Beside a sewing head's bed, a sprung plate fills the gap in the table, lets the drive belt through and helps to lift the head. 20,000 a year. Datum: its pivot rod's axis, at the belt's plane; distances forward, up and sideways.

- Rod 12 mm, in a bracket 36.4 mm wide centred on the datum.
- Table surface 33.5 mm up. The gap runs from 23 mm left (the bed's edge) to 22 mm right, and starts 36 mm forward.
- The bed's underside is 23.5 mm up. On the right, a stop face 23 mm up lies 22 to 35 mm out and 111 to 134 mm forward.
- Belt 5 to 6 mm; its strands cross the surface 55 and 192 mm forward.
- The spring's 4.5 mm wire hooks in from the left, 50 mm forward and 10.5 mm up, with 4.5 to 6.8 N m upward.
- The plate swings down 87 degrees with the bed. A fixed bar lies 200 mm from the axis.

One strip of 1.5 mm DC01 steel, stamped and bent, can do all of this. The top is 40 mm wide and lies flush with the table. Its two side flanges are 9 mm deep in front and run down at the rear to carry the rod; 37 mm between them fits over the bracket.

Each flange has a lip 30 mm long, centred 130 mm forward. The left one reaches 16 mm out, under the bed, and lifts it. The right one meets the stop face, so the plate stays flush when there is no head. At the highest torque the left lip carries 6,800 / 115 = 59 N, about 84 MPa at its root, which mild steel stands.

The rear belt slot is closed, 11 x 22 mm. The front one is open at the plate's end: a closed slot would need a longer plate, and the tip already swings at 193 mm, 7 mm short of the bar. Tumbling takes off the burrs before enamelling.

The model, in CadQuery:

```python
"""Belt plate."""

import cadquery as cq

PLY = 18
SHEET = 1.5
LIFT_DROP = 15.5
LIFT_ROD_D = 12
PLATE_W, PLATE_Y, PLATE_RIM = 40, (-190, -39), 9
LIP_Y, LIP_W = (-145, -115), (16, 9)  # the left lip carries the bed, the right one meets the stop face
BELT_SLOTS, BELT_SLOT = (PLATE_Y[0], -55), (22, 11)  # pass a round belt of 5 to 6; the front one is open, so that the plate clears the fixed bar
LIFT_WIRE = 4.5
LIFT_R = 10.5
LIFT_LEGS = (23, 50)
PLATE_TOP = LIFT_DROP + PLY


def rounded(corners):
    """A face through corners (x, y, radius)."""
    points = [c[:2] for c in corners]
    face = cq.Sketch().polygon(points + points[:1])
    for x, y, r in corners:
        if r:
            face = face.reset().vertices(cq.selectors.NearestToPointSelector((x, y, 0))).fillet(r)
    return face.reset()


PLATE_FLANGE = [(PLATE_Y[1], LIFT_DROP - 2.5, 3), (10, 10, 8), (10, -10, 8), (-45, -10, 10), (-103, PLATE_TOP - PLATE_RIM, 20), (PLATE_Y[0], PLATE_TOP - PLATE_RIM, 2)]
PLATE_HOLES = [(0, 0, LIFT_ROD_D + 0.2), (-LIFT_LEGS[1], LIFT_R, LIFT_WIRE + 0.3)]


def channel(x0, x1, top, side_view):
    """A strip bent down at both sides, cut to a side view of (y, z, radius)."""
    middle = cq.Workplane("XY", origin=((x0 + x1) / 2, 0, top - 50))
    outer = middle.box(x1 - x0, 400, 100).edges("|Y").fillet(2 * SHEET)
    inner = middle.box(x1 - x0 - 2 * SHEET, 500, 100 - 2 * SHEET).edges("|Y").fillet(SHEET)
    side = cq.Workplane("YZ").placeSketch(rounded(side_view)).extrude(200, both=True)
    return outer.cut(inner).intersect(side)


x, z = -PLATE_W / 2, PLATE_TOP - PLATE_RIM
plate = channel(x, -x, PLATE_TOP, [(PLATE_Y[0], PLATE_TOP, 0), (PLATE_Y[1], PLATE_TOP, 0), *PLATE_FLANGE])

for s, width in zip((1, -1), LIP_W):
    lip = [(x, z + 1, 0), (x, z - SHEET, SHEET), (x - width, z - SHEET, 0), (x - width, z - 2 * SHEET, 0), (x + SHEET, z - 2 * SHEET, 2 * SHEET), (x + SHEET, z + 1, 0)]
    plate = plate.union(
        cq.Workplane("XZ", origin=(0, LIP_Y[0], 0))
        .placeSketch(rounded([(s * u, v, r) for u, v, r in lip[::s]]))
        .extrude(LIP_Y[0] - LIP_Y[1])
    )

plate = plate.cut(
    cq.Workplane("XY", origin=(0, 0, PLATE_TOP))
    .pushPoints([(0, y) for y in BELT_SLOTS])
    .slot2D(*BELT_SLOT, angle=90)
    .extrude(-SHEET)
)

for y, h, d in PLATE_HOLES:
    plate = plate.cut(cq.Workplane("YZ", origin=(x, y, h)).circle(d / 2).extrude(PLATE_W))

result = plate
```
